Each of the four front wheels on a gate valve's carriage turns on a 606 ball bearing (6 mm bore, 6 mm wide, inner ring 8.9 mm across), and this stud carries it from a 3 mm steel lug with a 5 mm hole, countersunk to 6.6 mm on its outer side. A 1 mm washer lies between bearing and lug; on the bearing's other side the gate's edge leaves 2.4 mm free within 5 mm of the axis, and nothing may stand proud of the lug's outer face. The worst load is 60 N across the bearing, the place is a high vacuum baked at 150 °C where no loose part may drop off, and the yearly need is 1,200.

With no room for a nut on either side, the stud has a thin head at one end and is riveted at the other. I turn it from 304, which is soft enough to spread cold and suits the vacuum.

The journal is 5.99 mm, to slide into the bearing. It is 7.1 mm long, against 7 mm of bearing and washer, so riveting pulls its shoulder against the lug and leaves 0.1 mm of end play instead of clamping the bearing.

The 9 mm head just covers the inner ring. At 1.5 mm thick it leaves the gate's edge about 1 mm of clearance.

Beyond the shoulder, a 4.98 mm end passes through the lug and is spread into the countersink, flush with the outer face. That neck is the weakest section. The load acts 4.1 mm from it: 60 × 4.1 / 12.1 ≈ 20 MPa.

The model, in CadQuery:

```python
"""Wheel stud, drawn as riveted. It is turned with a straight 4.98 mm end, 3.3 mm long, which passes the lug's hole and then fills the countersink."""

import cadquery as cq

WHEEL_GAP = 8.2
BEARING_T = 6
PIN = 6
AXLE_D = PIN - 0.01  # g6: slides through the bearing
LUG_T = 3
TENON_D, RIVET_D = 5, 6.6  # a wheel stud's end is riveted flush into its lug
HEAD_D = 9
HEAD_T = 1.5


def turned(corners):
    """A solid of revolution about z through (radius, z) corners."""
    return cq.Workplane("XZ").polyline(corners).close().revolve(360, (0, 0, 0), (0, 1, 0))


def stud(d, *end):
    """Section of a headed pin, from its tip to its head, which bears on z = 0."""
    return [(0, end[0][1]), *end, (d / 2, 0), (HEAD_D / 2, 0), (HEAD_D / 2, -HEAD_T), (0, -HEAD_T)]


STUD_SHOULDER, FLARE = (BEARING_T + WHEEL_GAP) / 2, (RIVET_D - TENON_D) / 2
STUD_L, TENON = STUD_SHOULDER + LUG_T, [(TENON_D / 2 - 0.01, STUD_SHOULDER), (AXLE_D / 2, STUD_SHOULDER)]
WHEEL_STUD = stud(AXLE_D, (RIVET_D / 2, STUD_L), (TENON[0][0], STUD_L - FLARE - 0.01), *TENON)

result = turned(WHEEL_STUD)
```
